Half-way up a lift mast the two outer uprights want to spread. Tie them together round the back, past everything that moves between them. One per truck, 120 a year.

The tie lies in a plane that falls 21° to the rear. In that plane, measure back from the uprights' front face and sideways from the mast's centre. Steel pads on the uprights' outer sides offer flat faces at ±323 mm, from the front back to 146 mm. Two lift rams fill the space out to ±268 mm and back to 236. Between them, hoses within ±85 mm reach back to 228. The clamp that holds them to the mast's inner stage rises past the tie, back to 237; so does that stage's foot, within ±136 mm and back to 229.

Nothing may stand ahead of the uprights' front, where the tilting fork frame passes. Sideways, stay within 360 mm. The spreading force is 1.3 kN at the pads' middle, 78 mm back. The tie is permanent.

The way round the rams makes it a U, open to the front. I cut it in one piece from 30 mm S355 plate by plasma; bending a bar that thick to these corners would need tooling, and joints in the corners would sit where it bends. It is welded to the pads.

The arms are 30 mm wide, from 323 to 353 mm. They end 10 mm behind the uprights' front. The back band has its inner edge at 260 mm, 24 behind the rams, and is 45 mm deep; the round inner corners still clear the rams' space by 8 mm. In its middle it widens inward to 60 mm and still passes the hoses by 17, the foot by 16 and the hoses' clamp by 8.

Counted as a plain 30 mm arm right back to the band, 182 mm behind the force, each side sees at most 1.3 kN × 182 / 4,500 mm³ = 53 MPa. Large radii, 110 mm inside and 150 outside, lead that stress round the corner. The cut edges are broken by 0.3 mm.

CAD program (CadQuery, mm):

```python
"""Mid tie. The sloping tie round the middle of the mast, wider in its middle; its ends stay behind the uprights' front, clear of the tilting fork frame.
Drawn flat, underside on z = 0, with y toward the forks; on the underside the uprights' front lies at y = -15."""

import cadquery as cq

EDGE_BREAK = 0.3
OUTER_X = 315
TIE_T = 30
PAD_T = 8


def mirrored(half):
    """A whole outline from its right half."""
    return [*half, *((-p[0], *p[1:]) for p in reversed(half))]


x, end = OUTER_X + PAD_T, -25

# Corners (x, y, radius)
corners = mirrored([
    (x + TIE_T, -320, 150),
    (x + TIE_T, end, 10),
    (x, end, 0),
    (x, -275, 110),
    (170, -275, 80),
    (90, -260, 80),
])

result = cq.Workplane("XY").polyline([c[:2] for c in corners]).close().extrude(TIE_T)

for cx, cy, radius in corners:
    if radius:
        result = result.edges(cq.selectors.NearestToPointSelector((cx, cy, TIE_T / 2))).fillet(radius)

# Chamfers the cut edges on both faces of the plate
result = result.faces("|Z").edges().chamfer(EDGE_BREAK)
```
